This is the hand nut that locks the lower sliding tube of a lamp stand. All heights start at the top of the flange on the fixed sleeve.

- The sleeve's thread is 27 mm x 1.5 mm and runs from 2.5 to 11 mm.
- A split gripping ring stands on the sleeve from 11 to 16 mm. Its cone has a radius of 12.6 mm at the foot and 11.35 mm at the top, and must be squeezed on the 21 mm tube.
- A lug on the sleeve's end reaches a height of 12.2 mm and a radius of 11.85 mm. The nut must not touch it.
- Just tight, the nut needs another 1 mm of travel in reserve.
- The grip must hold 52 N along the tube (50 N on the top of the stand's mast and 2 N of tubes and fittings); assume a friction of 0.2.
- With the stand lowered, a collar 23 mm across on the sliding tube comes to rest on the nut.
- It is turned by bare, sometimes damp hands.
- Yearly number: 30,000.

A grip of 52 N needs 260 N of squeeze, and the shallow cone gives that for about 120 N along the thread (260 x 0.47). Glass-filled nylon carries this easily, so the nut is moulded complete with its thread, on a core that unscrews. The thread ends at a shoulder, which leaves a cutter no room to run out.

Just tight, its lower end stands 1 mm above the flange, which is the reserve. Inside, the cone matches the ring's slope of 0.25 and begins 2 mm above the sleeve's end at a radius of 12.1 mm. It therefore stays outside the lug even at full travel. The first 2.5 mm of the bore are plain.

The top opening is 22 mm. That clears the tube by 0.5 mm all round and still leaves a narrow ledge under the 23 mm collar.

For the hand, the nut is 34 mm across and 19 mm high. Eight flutes, about 0.6 mm deep, run down from the top and stop 3 mm above the lower end, leaving a plain rim.

The part in FreeCAD (millimetres):

```python
"""Lower nut. z = 0 is its lower end, 1 mm above the top of the sleeve's flange when just tight."""

import math

import FreeCAD as App
import Part
from FreeCAD import Vector

DRAFT = 0.6
middle_d = 21
nut_gap = 1
nut_h = 19
flutes = 8
thread_len = 11
lock_pitch = 1.5
collet_h = 5
nut_mouth, collet_taper = 2.5, 0.25  # the nut's spare travel closes the collet by 0.5 on diameter
thread_depth = 0.541 * lock_pitch
LOWER = dict(tube=middle_d, thread=27, nut=34)


def collet_r(lock, z):
    """The radius of the cone between collet and nut, z above the collet's foot."""
    return lock["tube"] / 2 + 2.1 - collet_taper * z


lock = LOWER

r, thread, seat = lock["nut"] / 2, lock["thread"] / 2, thread_len - nut_gap
profile = [
    (thread + 0.3, 0),
    (r - 0.6, 0),
    (r, 1.5),
    (r - 0.15, nut_h - 3.5),
    (r - 1, nut_h - 1.3),
    (r - 2.8, nut_h),
    (lock["tube"] / 2 + 0.5, nut_h),
    (collet_r(lock, collet_h + nut_gap), thread_len + collet_h),
    (collet_r(lock, 2), seat + 2),
    (thread - thread_depth, seat + 2),
    (thread - thread_depth, thread_len),
    (thread, thread_len),
    (thread, nut_mouth),
    (thread + 0.2, nut_mouth - 0.3),
]
wire = Part.makePolygon([Vector(x, 0, z) for x, z in profile + profile[:1]])
body = Part.Face(wire).revolve(Vector(0, 0, 0), Vector(0, 0, 1), 360)

grip_h = nut_h - 3
grip = Part.makeCone(
    5 - grip_h * math.tan(math.radians(DRAFT)), 5, grip_h, Vector(r + 4.2, 0, nut_h - grip_h)
)
grips = [
    grip.rotated(Vector(0, 0, 0), Vector(0, 0, 1), i * 360 / flutes)
    for i in range(flutes)
]

result = body.cut(grips).removeSplitter()
Part.show(result)
```
